Wires for a robot's wrist pass through the middle of a gear whose hollow input shaft spins at up to 5,500 rpm. They must never touch it. Design the guard between them.

Datum: the face at the rear of the slow output shaft in which its bore opens, measured rearward. This face is the floor of a recess 45 mm wide and 6 mm deep. The bore is 19 mm, 22 mm deep from this face, with a lead-in of 0.5 mm at 45°, and the guard may be carried by that shaft. The fast shaft has a 21 mm bore and runs from 2 to 67 mm behind the datum. At 71 mm a cable gland begins, which stands still while the output shaft turns by ±180°.

The bundle is 8.5 mm thick, with plugs fitted after it is through, and it twists and rubs lightly with each turn. There is no other load. Some grease mist. The guard stays in for the robot's life. One per robot, 1,200 a year.

There is 21 mm of bore to live in, and the guard has to stay clear of it at 5,500 rpm while held at one end only. Stock stainless tube, 20 x 2, fits: 0.5 mm of gap all round outside, and a 16 mm passage for an 8.5 mm bundle. In 304 it needs no plating that the wires could wear off.

One end is turned down to 19.03 mm over 20 mm of length, a 0.03 mm press in the output shaft's bore. The shoulder left by the full diameter stops at the bore's lead-in, so the fitter can't push it too deep. The lead-in's mouth is 20 mm wide, the same as the tube, so the shoulder has no flat to sit on and may sink in by up to 0.5 mm. The 2 mm by which the tube passes the fast shaft's end allows that. A press also spares screws that might come loose next to a spinning part.

Behind the shoulder the tube is 69 mm long. It reaches 2 mm past the fast shaft's end and stops 2 mm before the gland, which doesn't turn with it. Both ends have 0.5 mm chamfers, inside for the wires and outside for the press.

CAD program (CadQuery, mm):

```python
"""Cable tube, along Z. The brief's datum lies at z = 68, and rearward is -Z."""

import cadquery as cq

LEAD = 0.5

# Half section of corners (diameter, height)
CABLE_TUBE = [(16, -1), (20, -1), (20, 68), (19.03, 68), (19.03, 88), (16, 88)]

tube = (
    cq.Workplane("XZ")
    .polyline([(d / 2, z) for d, z in CABLE_TUBE])
    .close()
    .revolve(360, (0, 0, 0), (0, 1, 0))
    .faces("<Z or >Z")
    .edges()
    .chamfer(LEAD)
)

result = tube
```
